This is the working end of an actuator's hollow rod, where the customer screws on tooling.

From its front face, z = 0:
- Tooling: M5 female thread, 10 mm deep, tightened with up to 5 N m while a 14 mm spanner holds this part.
- Rod: a tube of 16 mm nominal diameter whose end face lies at z = 8.5. It has an M14 × 1 female thread, 9 mm deep.
- Inside the rod a turning screw comes as close as z = 15.5. Don't touch it.
- At assembly the part passes through a rubber seal with free lips of 15.6 mm, front end first. It mustn't cut them.

Thrust is 169 N at most, push or pull. The end stands in workshop air and is handled often. The rod's inside must stay closed to dust. 3,000 a year.

An M5 that is used again and again needs steel threads. Free-cutting 11SMnPb30 turns quickly, and nickel plating protects it in workshop air.

The head is 15.5 mm in diameter, just under the seal's 15.6 mm lips, and its nose tapers from 13.8 mm over 1.3 mm to lead them on. Four flats, 14 mm across and 6.5 mm long, take the spanner in any quarter turn. They run out in a bevel instead of a sharp step.

Push passes straight through the shoulder at z = 8.5 into the tube's end. Pull goes through the M14 × 1 thread. A relief 2 mm wide at the thread's root lets the shoulder seat fully.

The part is 14.5 mm long, which leaves 1 mm to the turning screw. The M5 hole, with its drill point, ends about 1.7 mm short of the rear face, so the rod stays closed.

Head and thread are turned on the bar. The part is then held by its own thread for the M5 and the flats.

The model, in CadQuery:

```python
"""Rod socket."""

from math import radians, tan
import cadquery as cq

RELIEF_W = 2
PITCH = {2: 0.4, 2.5: 0.45, 3: 0.5, 4: 0.7, 5: 0.8}  # ISO 261 coarse
POINT = 118  # drill point
TAP_ROOM = 1.5
ROD_D = 16
ROD_AT = -2
ROD_M = 14
SOCKET_AT, SOCKET_D, SOCKET_L = -10.5, 15.5, 14.5
SOCKET_AF, SOCKET_FLAT_L, SOCKET_RUNOUT, SOCKET_NOSE = 14, 6.5, 1, 1.3  # the flats run out in a bevel
SOCKET_HEAD = ROD_AT - SOCKET_AT
TIP_M, TIP_DEPTH = 5, 10
NOSE_RELIEF = 12.5
SOCKET_OUT = [
    (SOCKET_AF - 0.2, 0),
    (SOCKET_D, SOCKET_NOSE),
    (SOCKET_D, SOCKET_HEAD),
    (NOSE_RELIEF, SOCKET_HEAD),
    (NOSE_RELIEF, SOCKET_HEAD + RELIEF_W),
    (ROD_M, SOCKET_HEAD + RELIEF_W),
    (ROD_M, SOCKET_L),
]


def turned(outside):
    """A solid turned about Z from the (diameter, z) points of its outside."""
    points = [(0, outside[0][1])] + [(d / 2, z) for d, z in outside] + [(0, outside[-1][1])]
    return cq.Workplane("XZ").polyline(points).close().revolve(360, (0, 0), (0, 1))


def point_length(d):
    return d / 2 / tan(radians(POINT / 2))


def tapped(m, depth):
    """The cutter for a blind tapped hole along +z."""
    d = m - PITCH[m]
    end = depth + TAP_ROOM
    return (
        cq.Workplane("XZ")
        .polyline([(0, 0), (m / 2, 0), (m / 2, depth), (d / 2, depth), (d / 2, end), (0, end + point_length(d))])
        .close()
        .revolve(360, (0, 0), (0, 1))
    )


socket = turned(SOCKET_OUT).faces(">Z").edges().chamfer(0.7)

flat = (
    cq.Workplane("XZ", origin=(SOCKET_AF / 2, 0, 0))
    .polyline([
        (0, -SOCKET_FLAT_L),
        (SOCKET_RUNOUT, -SOCKET_FLAT_L - SOCKET_RUNOUT),
        (SOCKET_RUNOUT, SOCKET_FLAT_L + SOCKET_RUNOUT),
        (0, SOCKET_FLAT_L),
    ])
    .close()
    .extrude(ROD_D / 2, both=True)
)
for angle in (0, 90, 180, 270):
    socket = socket.cut(flat.rotate((0, 0, 0), (0, 0, 1), angle))

result = socket.cut(tapped(TIP_M, TIP_DEPTH))
```
